The moving saddle of a floor axis carries a 1.9 m mast: up to 47 kg with payload and cable chain, and a tipping moment along the travel of 140 N m running and 1.1 kN m in an emergency stop. It sits on four rail blocks, tops 40 above the bed, centred ±125 along and ±54 across, each with M5 threads at 36 × 32. The base's walls stand from ±82 outward, 47 high. A fixed dust cover passes over the middle: ribs at ±38 down to 65, edges at ±76, and bulbs from ±61.5 to ±70 down to 51. The mast's plate bolts on at height 80, outside the cover, with M8 at ±89. A belt clamp 92 × 62 mm, centred 125 behind the middle, seats at height 51.9 and pulls with up to 1,265 N. Two slide pads and a switch flag also mount here. Yearly need: 150.

The load has to get from blocks under the cover to a plate above it, so the section is a shallow trough: a 15.5 mm deck with a bar on each side, 22 wide, rising to height 80 outside the cover's edges. The bars overhang the walls with 1.5 mm to spare.

Milled from 6061 plate, 350 × 200 mm, it has all four block seats cut in one set-up, so they are level. A 2.5 mm shoulder lines up the two blocks on one side; the others follow their own rail. In an emergency stop a block sees about 1,100 / 0.25 / 2 = 2.2 kN.

Two grooves, 11.5 wide, let the cover's bulbs pass with 1.5 mm of play. The belt clamp drops into a pocket 3.6 deep whose walls take the pull, so its screws aren't sheared. A dowel and a diamond pin in the bars locate the mast.

The model, in FreeCAD:

```python
"""Saddle: x along the travel, positive to the rear; z up from the blocks' tops, which lie 40 above the bed."""

import math

import FreeCAD as App
import Part
from FreeCAD import Vector

UP = Vector(0, 0, 1)
DOWN = Vector(0, 0, -1)
BOTH = (-1, 1)
PITCH = {3: 0.5, 4: 0.7, 5: 0.8, 6: 1, 8: 1.25}
CORE = {3: 2.5, 4: 3.3, 5: 4.2, 6: 5, 8: 6.8}
CLEARANCE = {3: 3.4, 4: 4.5, 5: 5.5, 6: 6.6, 8: 9}
COUNTERBORE = {4: 8, 5: 9.5, 6: 11, 8: 14}
RUN_OUT = 3  # pitches drilled below a blind thread
REAM_STOCK, REAM_RUN_OUT = 0.2, 1
DOWEL_D = 6
DOWEL_DEPTH = 10
LEAD_IN, SMALL_LEAD_IN = 0.5, 0.3


class Holes:
    """Like holes in one face: kind, screw size or diameter, mouths, the face's normal, depth, counterbore depth."""

    def __init__(self, kind, size, at, out, depth, sink=0):
        self.kind = kind
        self.size = size
        self.at = at
        self.out = out
        self.depth = depth
        self.sink = sink


def four(a, b):
    return [(i * a, j * b) for i, j in ((-1, -1), (1, -1), (1, 1), (-1, 1))]


def mirrored(half):
    """The outline whose right half is given, from the bottom up."""
    return half + [(-y, z) for y, z in reversed(half)]


BLOCK_H = 30
BLOCK_W = 44
X_BLOCK_THREADS = Holes("plain", 5, [(x, y, BLOCK_H) for x, y in four(18, 16)], UP, 6)
BELT_PITCH = 5
BELT_LAND = 0.6
X_TEETH = 32
X_PITCH_R = X_TEETH * BELT_PITCH / math.tau
X_CLAMP_L = 92
CLAMP_W = 62
CLAMP_T = 9
CLAMP_R = 5
CLAMP_PLAY = 0.1
CLAMP_SCREWS = [(k * 35, s * 25.5) for s in BOTH for k in (-1, 0, 1)]


def clamp_seat(length, middle=0):
    along, across = length / 2 + CLAMP_PLAY, CLAMP_W / 2 + CLAMP_PLAY
    return middle - along, middle + along, -across, across, CLAMP_R - 0.5


BASE_W = 190
SIDE = BASE_W / 2
WALL_T = 6
SEAT_Z = 10
RAIL_X = 54
X_AXIS_Z = 36
HEM_IN = 61.5
HEM_OUT = 70
HEM_Z = 51
HEM_PLAY = 1.5
COVER_SCREW_X = 38
SWITCH_SIDE = 8
SWITCH_GAP = 1.5
FLAG_SCREWS = [(-25, -12), (25, -12)]
SADDLE_L = 350
SADDLE_W = 200
SADDLE_TOP = 80
BLOCKS_TOP = SEAT_Z + BLOCK_H
SADDLE_H, SADDLE_DECK, WING_UNDER, WING_FROM, BAR_FROM = SADDLE_TOP - BLOCKS_TOP, 15.5, 8.5, 80, 78
SADDLE_SECTION = mirrored([(WING_FROM, 0), (WING_FROM, WING_UNDER), (SADDLE_W / 2, WING_UNDER), (SADDLE_W / 2, SADDLE_H), (BAR_FROM, SADDLE_H), (BAR_FROM, SADDLE_DECK)])
HEM_GROOVE, HEM_FLOOR = (HEM_IN - HEM_PLAY, HEM_OUT + HEM_PLAY), HEM_Z - HEM_PLAY - BLOCKS_TOP  # the cover's bulbs run in two grooves
BLOCK_DATUM, BLOCK_SHOULDER = RAIL_X + BLOCK_W / 2, 2.5  # the two blocks on the -Y side are pushed against it
BAR_MID = (BAR_FROM + SADDLE_W / 2) / 2
X_BLOCKS = four(125, RAIL_X)
X_CLAMP_AT = 25 * BELT_PITCH  # behind the mast, where a key reaches it
X_CLAMP_SEAT = clamp_seat(X_CLAMP_L, X_CLAMP_AT)
X_CLAMP_Z = X_AXIS_Z + X_PITCH_R - BELT_LAND - CLAMP_T - BLOCKS_TOP
X_FLAG_Y = SIDE - WALL_T - SWITCH_SIDE - SWITCH_GAP
ADAPTER_SCREWS, SPARE_THREAD, ADAPTER_DOWEL = (-130, -75, 162), -163, 13
PAD_SCREWS = (-50, 50)
SADDLE_BLOCK_HOLES = Holes("counterbored", 5, [(x + a, y + b, SADDLE_DECK) for x, y in X_BLOCKS for a, b, _ in X_BLOCK_THREADS.at], UP, SADDLE_DECK, 11)
SADDLE_THREADS = Holes("tapped", 8, [(x, s * BAR_MID, SADDLE_H) for s in BOTH for x in (SPARE_THREAD, *ADAPTER_SCREWS)], UP, 16)
SADDLE_DOWELS = Holes("reamed", DOWEL_D, [(ADAPTER_DOWEL, s * BAR_MID, SADDLE_H) for s in BOTH], UP, DOWEL_DEPTH)
SADDLE_CLAMP_THREADS = Holes("tapped through", 4, [(X_CLAMP_AT + x, y, X_CLAMP_Z) for x, y in CLAMP_SCREWS], UP, X_CLAMP_Z)
SADDLE_PAD_THREADS = Holes("tapped through", 4, [(x, s * COVER_SCREW_X, SADDLE_DECK) for s in BOTH for x in PAD_SCREWS], UP, SADDLE_DECK)
SADDLE_FLAG_THREADS = Holes("tapped", 4, [(x, X_FLAG_Y + y, 0) for x, y in FLAG_SCREWS], DOWN, HEM_FLOOR)


def cut(part, *patterns):
    """Cuts patterns of holes into the part."""
    tools = []
    for holes in patterns:
        size, depth = holes.size, holes.depth
        into = holes.out * -1
        for at in holes.at:
            p = Vector(*at)
            if holes.kind == "tapped":
                tools.append(Part.makeCylinder(size / 2, depth, p, into))
                tools.append(Part.makeCylinder(CORE[size] / 2, depth + RUN_OUT * PITCH[size], p, into))
            elif holes.kind == "reamed":
                drilled = (size - REAM_STOCK) / 2
                tools.append(Part.makeCone(size / 2 + SMALL_LEAD_IN, size / 2, SMALL_LEAD_IN, p, into))
                tools.append(Part.makeCylinder(size / 2, depth, p, into))
                tools.append(Part.makeCylinder(drilled, depth + REAM_RUN_OUT, p, into))
            elif holes.kind == "counterbored":
                tools.append(Part.makeCylinder(COUNTERBORE[size] / 2, holes.sink, p, into))
                tools.append(Part.makeCylinder(CLEARANCE[size] / 2, depth, p, into))
            else:
                tools.append(Part.makeCylinder(size / 2, depth, p, into))
    for tool in tools:
        part = part.cut(tool)
    return part


def lead_in(part, outline, mouth_z):
    """Chamfers the edges that bound the mouth of a pocket."""
    x0, x1, y0, y1, _ = outline
    tol = 1e-4
    edges = []
    for e in part.Edges:
        c = e.CenterOfMass
        if abs(c.z - mouth_z) < tol and x0 - tol < c.x < x1 + tol and y0 - tol < c.y < y1 + tol:
            edges.append(e)
    return part.makeChamfer(LEAD_IN, edges)


def pocket(part, outline, mouth_z, floor_z):
    x0, x1, y0, y1, r = outline
    depth = mouth_z - floor_z
    block = Part.makeBox(x1 - x0, y1 - y0, depth, Vector(x0, y0, floor_z))
    corners = [e for e in block.Edges if abs(e.CenterOfMass.z - (floor_z + depth / 2)) < 1e-4]
    return lead_in(part.cut(block.makeFillet(r, corners)), outline, mouth_z)


points = [Vector(-SADDLE_L / 2, y, z) for y, z in SADDLE_SECTION]
saddle = Part.Face(Part.makePolygon(points + points[:1])).extrude(Vector(SADDLE_L, 0, 0))
shoulder = Part.makeBox(SADDLE_L, WING_FROM - BLOCK_DATUM, BLOCK_SHOULDER, Vector(-SADDLE_L / 2, -WING_FROM, -BLOCK_SHOULDER))
saddle = saddle.fuse(shoulder).removeSplitter()
groove_w = HEM_GROOVE[1] - HEM_GROOVE[0]
for s in BOTH:
    corner = Vector(-SADDLE_L / 2, s * sum(HEM_GROOVE) / 2 - groove_w / 2, HEM_FLOOR)
    saddle = saddle.cut(Part.makeBox(SADDLE_L, groove_w, SADDLE_DECK - HEM_FLOOR, corner))
saddle = pocket(saddle, X_CLAMP_SEAT, SADDLE_DECK, X_CLAMP_Z)
saddle = cut(saddle, SADDLE_BLOCK_HOLES, SADDLE_THREADS, SADDLE_DOWELS, SADDLE_CLAMP_THREADS, SADDLE_PAD_THREADS, SADDLE_FLAG_THREADS)

result = saddle.removeSplitter()
Part.show(result)
```
